The rotor of a four-pole motor needs a conducting cage: bars through the slots of its steel core, joined at both ends, in which a field turning at 1,800 rpm induces the current that drives the rotor at about 1,610 rpm. The core is 60 mm long and 47.5 mm across when ground, with 18 closed slots of 20 mm² between 15.8 and 23.2 mm from the axis, twisted 15° from end to end; the finished rotor must pass through a 48 mm stator bore, a 22 mm shaft collar bears on one end of the core, and a bearing hub stands 10 mm beyond that end. Our works make 5,000 a year and have no machine for pressure-casting rotors.

Bars that fill twisted, closed slots can't be pushed in, so the cage is cast in place. Without pressure casting, the metal has to run through 60 mm of narrow slot by gravity. A356 flows well enough in a hot core, though it conducts less well than pure aluminium; the 20 mm² slots allow for that.

Each end ring spans 28 to 46.6 mm in diameter, which covers the whole of every bar and clears the shaft's collar by 3 mm. The outside stays below the core's 47.5 mm, so the rings pass the stator bore and keep clear when the core is ground.

The rings are 8 mm high, 2 mm short of the bearing hub. Their section is about 70 mm². With 18 bars and four poles a ring carries 1 / (2 sin 20°) = 1.46 times a bar's current, so its current density is under half the bar's.

Ring sides are drafted to leave the die, and the edges of their end faces are rounded 1 mm.

The part in FreeCAD (millimetres):

```python
"""Rotor cage."""

import FreeCAD as App
import Part
from FreeCAD import Vector
from math import cos, radians, sin

CORE_LONG = 60
BARS = 18
BAR_CENTRES = (16.8, 21.4)
ROTOR_TOOTH = 3.8
SKEW = 15
END_RING = (28, 46.6, 8)

ORIGIN = Vector(0, 0, 0)
Z_AXIS = Vector(0, 0, 1)


def rotor_bars():
    """Pear-shaped bars of 20 mm2 between parallel teeth."""
    slope = 180 / BARS
    ends = [(c, c * sin(radians(slope)) - ROTOR_TOOTH / 2) for c in BAR_CENTRES]

    def arc_points(c, r, angles):
        return [Vector(c + r * cos(radians(a)), r * sin(radians(a)), 0) for a in angles]

    foot = arc_points(*ends[0], (90 + slope, 180, 270 - slope))
    head = arc_points(*ends[1], (270 - slope, 0, 90 + slope))
    section = Part.Wire([
        Part.Arc(*foot).toShape(),
        Part.makeLine(foot[2], head[0]),
        Part.Arc(*head).toShape(),
        Part.makeLine(head[2], foot[0]),
    ])
    section.rotate(ORIGIN, Z_AXIS, -SKEW / 2)
    section.translate(Vector(0, 0, -CORE_LONG / 2))

    spine = Part.Wire([Part.makeLine(Vector(0, 0, -CORE_LONG / 2), Vector(0, 0, CORE_LONG / 2))])
    helix = Part.makeHelix(CORE_LONG * 360 / SKEW, CORE_LONG, 1)
    helix.translate(Vector(0, 0, -CORE_LONG / 2))

    sweep = Part.BRepOffsetAPI.MakePipeShell(spine)
    sweep.setAuxiliarySpine(Part.Wire(helix.Edges), True, 0)
    sweep.add(section)
    sweep.build()
    sweep.makeSolid()
    bar = sweep.shape()
    return [bar.rotated(ORIGIN, Z_AXIS, 360 * k / BARS) for k in range(BARS)]


def end_ring():
    (bore, outside, high), z = END_RING, CORE_LONG / 2
    base = Vector(0, 0, z)
    ring = Part.makeCone(outside / 2, outside / 2 - 0.4, high, base).cut(
        Part.makeCone(bore / 2, bore / 2 + 0.6, high, base))
    rims = [e for e in ring.Edges if e.CenterOfMass.z > z + high - 0.1]
    return ring.makeFillet(1, rims)


end = end_ring()
cage = end.multiFuse([end.mirror(ORIGIN, Z_AXIS)] + rotor_bars())

result = cage
Part.show(result)
```
